Between a gearmotor and a glass jar sits the cap, which closes the jar and turns it in either direction. From the end of the motor's boss, the shaft is 6 mm across and 15 mm long, with a flat to 5.5 mm over its outer 12 mm; the jar's GPI 38-400 neck is 37.4 mm over the thread and 35 mm at its root, with 4.23 mm pitch, has a 36.6 mm bead that begins 9.3 mm from the rim, and seals on a silicone disc 37 × 1.5 mm, squeezed by 0.25 mm, that must stay in the cap when the jar is off. The full jar bends the shaft joint with 0.15 N m and a jam brings 0.5 N m; ten a year are needed, for a dry bench with metal dust.

At ten a year I print the thread, liner seat and hub as one PETG piece, hub down, with supports only under the shallow cone.

The D bore is drawn 6.4 mm, and 5.9 mm over its flat, because upright holes print small and a push fit needs play. It is 14.5 mm deep, so the shaft bottoms with 0.5 mm left to the boss. An M3 × 6 screw runs through a square nut in a slot and presses on the flat. Its tip reaches 1.14 mm off centre, and friction adds about 0.5 mm of lever, so a jam levers on it with 0.5 N m / 1.64 mm = 300 N, or 14 MPa under the nut. The slot's roof slopes at 45°, so it needs no support and leads the shaft onto the flat.

The jar end is 9.3 mm deep and stops 1.25 mm short of the bead. The thread has 0.3 mm of radial play, and its ridge starts blunt at the rim instead of as a feather edge. An undercut 37.8 mm across, behind a 35.6 mm opening, keeps the liner in.

The model, in build123d:

```python
"""Cap."""

from build123d import *

bed_chamfer, lead_in, hole_chamfer = 0.4, 0.5, 0.3
m3_hole_d = 3.4
counterbore_d = 6
print_layer = 0.1
hub_nut_w, hub_nut_t = 5.5, 1.8  # DIN 562 M3
shaft_d, shaft_l, shaft_flat, flat_l = 6, 15, 5.5, 12
cap_d, cap_l, cap_cone, cap_round = 41, 12, 3.5, 1
cap_depth = 9.3
hub_d, hub_l, hub_gap = 16, 9.5, 0.5
push_play, hole_shrink = 0.2, 0.2  # the least play of a push fit, and the most that an upright hole prints small
thread_play, blunt_arc, blunt_depth = 0.3, 120, 1.5
hub_screw_z = 5.5
nut_ledge, nut_stop, spot_depth = 0.4, 0.2, 0.3
liner_d, liner_t, liner_squeeze, liner_play = 37, 1.5, 0.25, 0.8
neck_d = 35
thread_d = 37.4
thread_pitch = 25.4 / 6
thread_root, thread_crest, thread_start, thread_turns = 2.4, 0.8, 2.2, 1.1
cap_length = hub_l + cap_cone + cap_l
cap_floor = cap_length - cap_depth
cap_bore = neck_d + 2 * thread_play
mouth_z = cap_floor + liner_t - liner_squeeze
flat_r = shaft_flat - shaft_d / 2
hub_play = push_play + hole_shrink  # of the shaft in its bore and the nut in its slot: 0.2 to 0.3 as printed
bore_flat_r = flat_r + hub_play / 2
hub_nut_r = bore_flat_r + hub_play + hub_nut_t  # the face that the nut bears on
slot_roof = hub_screw_z + (hub_nut_w + print_layer) / 2  # in whole layers
ON = (Align.CENTER, Align.CENTER, Align.MIN)
UNDER = (Align.CENTER, Align.CENTER, Align.MAX)


def polar(r, angle):
    return Vector(r, 0).rotate(Axis.Z, angle)


def arc_band(inner, outer, arc):
    """A part of a ring, centred on +x."""
    with BuildSketch() as band:
        with BuildLine():
            for r in (inner, outer):
                CenterArc((0, 0), r, -arc / 2, arc)
            for a in (-arc / 2, arc / 2):
                Line(polar(inner, a), polar(outer, a))
        make_face()
    return band.sketch


def neck_thread(play):
    """The GPI 38-400 thread from z = 0; with play, one turn of the groove that takes it."""
    inner, outer = neck_d / 2 - 0.3, thread_d / 2 + play
    slope = (thread_root - thread_crest) / (thread_d - neck_d)
    half = [thread_crest / 2 + (thread_d / 2 - r) * slope + play for r in (inner, outer)]
    with BuildPart(mode=Mode.PRIVATE) as turn:
        with BuildSketch(Plane.XZ):
            Polygon((inner, -half[0]), (outer, -half[1]), (outer, half[1]), (inner, half[0]), align=None)
        with BuildLine():
            Helix(thread_pitch, thread_pitch * (1 if play else thread_turns), neck_d / 2)
        sweep(is_frenet=True)
    return turn.part


bore_r, bore_depth, liner_r = (shaft_d + hub_play) / 2, shaft_l - hub_gap, (liner_d + liner_play) / 2
slot_w, roof_reach = hub_nut_w + hub_play, hub_nut_r - nut_stop
with BuildPart() as cap:
    with BuildSketch(Plane.XZ) as section:
        Polygon((0, 0), (hub_d / 2, 0), (hub_d / 2, hub_l), (cap_d / 2, hub_l + cap_cone), (cap_d / 2, cap_length),
                (cap_bore / 2, cap_length), (cap_bore / 2, cap_floor), (0, cap_floor), align=None)
        chamfer(section.vertices().group_by(Axis.Y)[-1], bed_chamfer)
        chamfer(section.vertices().group_by(Axis.Y)[0].sort_by(Axis.X)[-1], bed_chamfer)
        fillet(section.vertices().filter_by_position(Axis.Y, hub_l, hub_l + cap_cone), cap_round)
        # Undercut that keeps the liner in when the jar is off
        with Locations((0, cap_floor)):
            Polygon((0, 0), (liner_r, 0), (liner_r, liner_t), (0, liner_t + liner_r), align=None, mode=Mode.SUBTRACT)
    revolve(axis=Axis.Z)
    # GPI 38-400 thread, with a quarter turn to spare; its outer flank draws the jar onto the liner
    with Locations(*[Pos(0, 0, mouth_z + thread_start - thread_play + (k - 0.25) * thread_pitch) * Rot(0, 0, -90) for k in range(3)]):
        add(neck_thread(thread_play), mode=Mode.SUBTRACT)
    # Blunt start: the ridge is cut away where it would run out to a feather edge at the rim, which leaves one whole turn
    feather = arc_band(neck_d / 2, liner_r, blunt_arc)
    with BuildSketch(Plane.XY.offset(cap_length)):
        add(feather, rotation=blunt_arc / 2)
    extrude(amount=-blunt_depth, mode=Mode.SUBTRACT)
    # Slot for the square nut, under the hub's whole wall; the nut bottoms in line with the screw's hole
    with BuildSketch() as slot:
        with Locations((-hub_nut_r, 0)):
            Rectangle(hub_nut_t + hub_play, slot_w, align=(Align.MIN, Align.CENTER))
            Rectangle(hub_nut_r, hub_nut_w - 2 * nut_ledge, align=(Align.MIN, Align.CENTER))
    extrude(amount=slot_roof, mode=Mode.SUBTRACT)
    with BuildSketch():
        offset(slot.sketch, amount=hole_chamfer, kind=Kind.INTERSECTION)
    extrude(amount=hole_chamfer, taper=45, mode=Mode.SUBTRACT)
    # Blind D bore for a 6 mm shaft with a 5.5 flat
    Cylinder(bore_r, bore_depth - flat_l + lead_in, align=ON, mode=Mode.SUBTRACT)
    Cone(bore_r + lead_in, bore_r, lead_in, align=ON, mode=Mode.SUBTRACT)
    with BuildSketch():
        Circle(bore_r)
        split(bisect_by=Plane.YZ.offset(-bore_flat_r))
    extrude(amount=bore_depth, mode=Mode.SUBTRACT)
    # The slot's roof rises at 45 degrees from the rim that stops the nut: it needs no support, and leads the shaft onto the flat
    with BuildSketch(Plane.XZ):
        with Locations((0, slot_roof)):
            Polygon((-roof_reach, 0), (0, 0), (0, roof_reach), align=None)
    extrude(amount=slot_w / 2 - nut_stop, both=True, mode=Mode.SUBTRACT)
    # Hole for the hub screw
    with BuildSketch(Plane.YZ):
        with Locations((0, hub_screw_z)):
            Circle(m3_hole_d / 2)
    extrude(amount=-hub_d, mode=Mode.SUBTRACT)
    # Spot face that keeps the screw's head clear when its tip has taken up the bore's play
    with Locations(Plane.YZ.offset(spot_depth - hub_d / 2) * Pos(0, hub_screw_z)):
        Cylinder(counterbore_d / 2, spot_depth, align=UNDER, mode=Mode.SUBTRACT)

result = cap.part
```
